A gripper's air cylinder of bore 32 needs a piston, 1,500 a year, that pulls with 362 N and pushes with 482 N at 0.6 MPa and lets switches outside the barrel sense it. From its front face, where the shoulder of a 16 rod and the front cover's 24 nose bear, the rod's 9.96 pilot reaches 3.5 in and its M8 x 1 thread ends at 13.8; the rear cover stops the piston at 14 with up to 530 N, and a 2.5 air hole in the bore is then centred at 12.5. It carries a double-acting seal 32 x 24 x 2.4, a split magnet ring 31 x 26 x 3 and a split guide ring 32 x 29 x 2.

Three rings and a threaded rod have to fit in a length of 14, so the grooves sit side by side with 1 mm lands between them. The piston is turned from 6061-T6 and anodised, with grooves, pilot bore and thread cut in one chucking so that the seal runs true to the rod.

The body is 31.6 across. That keeps the metal off the bore and leaves the guide ring to run on it.

At the rear the body ends at 12, and only a 16 boss goes on to the stop. The 2 mm space round the boss leaves most of the air hole open when the piston is home; a full-width end would cover it.

A round piston offers nothing to grip while the rod is screwed in, so two 3 mm holes, 21 apart, take a pin spanner.

CAD program (CadQuery, mm):

```python
"""Piston."""

import cadquery as cq

STUD = (8, 1)  # rod into piston, 6 N m with thread locker
LEAD = 0.3  # lead-in at seats, pins and spigots
BARREL_L = 48
BORE, STROKE = 32, 15  # the bore is fine bored, hard anodised and polished to Ra 0.4
LIP_L = 1.5
REAR_COVER_L = 4.5
CLIP_AT = 2.6
CLIP_GROOVE_W = 1.6
PISTON_SEAL = (24, BORE, 2.4, 2.65)
COATED_PLAY = 0.1  # comes off the rod, the rod cover and the wear ring, and leaves room for chrome and anodising
COVER_L = 8.8
PISTON_D, PISTON_LAND, PISTON_BOSS_D, PISTON_BOSS_L = 31.6, 1, 16, 2
MAGNET = (26, 31, 3, 3.15)  # bore, outside, width, groove width
WEAR_RING = (29, BORE - COATED_PLAY, 2, 2.15)  # likewise
SPANNER_D, SPANNER_DEPTH, SPANNER_PITCH = 3, 3, 21  # for a pin spanner
PILOT_D = 10
PILOT_L = 3.5
REAR_COVER_AT = BARREL_L - LIP_L - REAR_COVER_L
COVER_AT = CLIP_AT + CLIP_GROOVE_W
PISTON_AT = COVER_AT + COVER_L + STROKE
PISTON_L = REAR_COVER_AT - PISTON_AT
MAGNET_AT = PISTON_LAND
SEAL_AT = MAGNET_AT + MAGNET[3] + PISTON_LAND
WEAR_AT = SEAL_AT + PISTON_SEAL[3] + PISTON_LAND
PISTON_GROOVES = [(MAGNET_AT, MAGNET[3], MAGNET[0]), (SEAL_AT, PISTON_SEAL[3], PISTON_SEAL[0]), (WEAR_AT, WEAR_RING[3], WEAR_RING[0])]


def ring(inner, outer, at, width):
    """A ring or groove between two diameters."""
    return cq.Workplane("XY", origin=(0, 0, at)).circle(outer / 2).circle(inner / 2).extrude(width)


skirt = PISTON_L - PISTON_BOSS_L
piston = (
    cq.Workplane("XY")
    .circle(PISTON_D / 2)
    .extrude(skirt)
    .edges("%CIRCLE")
    .chamfer(LEAD)
    .faces(">Z")
    .workplane()
    .circle(PISTON_BOSS_D / 2)
    .extrude(PISTON_BOSS_L)
    .faces(">Z")
    .edges()
    .chamfer(LEAD)
    .faces(">Z")
    .workplane()
    .hole(STUD[0])
    .faces("<Z")
    .workplane()
    .hole(PILOT_D, PILOT_L + LEAD)
    .faces("<Z")
    .edges(cq.selectors.RadiusNthSelector(0))
    .chamfer(LEAD)
)
for at, width, root in PISTON_GROOVES:
    piston = piston.cut(ring(root, PISTON_D, at, width))

result = (
    piston.copyWorkplane(cq.Workplane("XY", origin=(0, 0, skirt)))
    .rarray(SPANNER_PITCH, 1, 2, 1)
    .hole(SPANNER_D, SPANNER_DEPTH)
)
```
